Two barcode scanners and a beacon hang on a horizontal boom beside a stack of doors. The boom is an aluminium profile 60 mm high and 900 mm long that butts against an 80 mm square aluminium post; their side faces are flush. Design the piece that joins them. Both profiles have slots that take M8 slot nuts: the boom's runs along its centre line, and the post's are 20 mm to each side of the post's axis.

Boom and devices weigh about 7.5 kg and put 42 N m on the joint about the post's axis. The scanners must not droop, and the boom's height is set on site. Indoors, 12 a year.

The faces are flush, so one flat plate across both makes the joint and lines them up. It is 5 mm S235, laser-cut and zinc-plated.

Two screws go into the post, one in each slot and 100 mm apart in height, so they are 108 mm apart. They resist 42 N m with 42 / 0.108 = 390 N each, easy for M8. Two more hold the boom, 80 and 170 mm from the post's axis. All sit in slots, so the plate slides up or down the post for setting.

The plate is 155 mm deep at the post, where the moment is greatest, and tapers to 60 mm at its outer end, the height of the boom. At the post's edge the stress is about 42,000 / (5 x 155²/6) = 2 MPa before the holes. Fifteen further 9 mm holes form a grid below the boom's centre line.

The part in build123d (millimetres):

```python
"""Boom plate. x along the boom from the post's axis, y up from the boom's axis."""

from build123d import *

BOOM_PLATE_T, BOOM_SCREWS = 5, [(-20, 0), (20, -100), (80, 0), (170, 0)]
CLEAR = {4: 4.5, 5: 5.5, 6: 6.6, 8: 9, 10: 11, 12: 13.5, 14: 15.5, 16: 17.5, 20: 22}
CUT = Mode.SUBTRACT


def circles(d, centres):
    with Locations(*centres):
        Circle(d / 2, mode=CUT)


grid = [(x, y) for x in range(-20, 180, 30) for y in (-25, -50, -75) if x - 1.6 * y < 200]
with BuildPart() as plate:
    with BuildSketch():
        Polygon((-40, 30), (-40, -125), (40, -125), (200, -30), (200, 30), align=None)
        circles(CLEAR[8], BOOM_SCREWS + grid)
    extrude(amount=BOOM_PLATE_T)

result = plate.part
```
